40,000 shafts a year are needed for a small outrunner motor. Heights are from the motor's mounting face, upward.

- Two ball bearings of 1.5 mm bore; their inner rings lie between 0 and 8.2, and the rotor slides in from above.
- Under the lower bearing, a 0.3 mm washer and an E-clip DIN 6799 size 1.2 keep the rotor from lifting out.
- The rotor's aluminium top has a 2.0 mm bore from 8.5 to 10.9 and is pressed on for good.
- The propeller's hub, with a 1.5 mm bore from 10.9 to 14.9, is centred by the shaft. Screws into the rotor's top drive it.
- Nothing may reach below -1.8.
- Thrust lifts the rotor with 1.3 N; speed up to 66,600 rpm. Knocks on the propeller are common.

Heading from wire suits a slim stepped pin in this quantity, with little waste. Stainless 420 can be headed soft and then hardened against bent shafts and worn seats. Grinding last gives the journal its 1.494 mm, a 0.006 mm slide in the bearings.

A collar of 2.3 mm diameter fills the 0.3 mm between the upper bearing and the rotor's top, so it locates both. Above it the seat is 2.016 mm, a 0.016 mm press in the bore. It tapers back to 1.494 mm before the propeller, which gets about 3.1 mm of centring length.

At the foot, the clip's groove is 1.2 mm in diameter and 0.35 mm wide, directly below the washer. It is rolled before hardening. The end beyond it is headed at 1.45 mm, so that rolling can reach the depth. That leaves a 0.65 mm land to hold the clip, and the shaft ends at -1.3, within the room.

The part in CadQuery (millimetres):

```python
"""Motor shaft."""

import cadquery as cq

TUBE_TOP = 8.2
BELL_TOP = 10.9
BELL_UNDER = 8.5
SHAFT_D, SHAFT_SEAT, SHAFT_COLLAR, SHAFT_ENDS = 1.5, 2, 2.3, (-1.3, 14.2)
SHAFT_TIP = 1.45  # the end that takes the clip's groove
SHAFT_PLAY, SHAFT_PRESS = 0.006, 0.016
CLIP_GROOVE = 1.2
CLIP_Z = -0.65
CLIP_GROOVE_W = 0.35


def make_shaft():
    journal, seat, tip, groove = (SHAFT_D - SHAFT_PLAY) / 2, (SHAFT_SEAT + SHAFT_PRESS) / 2, SHAFT_TIP / 2, CLIP_GROOVE / 2
    foot, top = SHAFT_ENDS
    return (
        cq.Workplane("XZ")
        .polyline([
            (0, foot), (tip - 0.15, foot), (tip, foot + 0.15), (tip, CLIP_Z),
            (groove, CLIP_Z), (groove, CLIP_Z + CLIP_GROOVE_W), (journal, CLIP_Z + CLIP_GROOVE_W),
            (journal, TUBE_TOP), (SHAFT_COLLAR / 2, TUBE_TOP), (SHAFT_COLLAR / 2, BELL_UNDER),
            (seat, BELL_UNDER), (seat, BELL_TOP - 0.4), (journal, BELL_TOP - 0.05),
            (journal, top - 0.15), (journal - 0.15, top), (0, top),
        ])
        .close()
        .revolve(360, (0, 0, 0), (0, 1, 0))
    )


result = make_shaft()
```
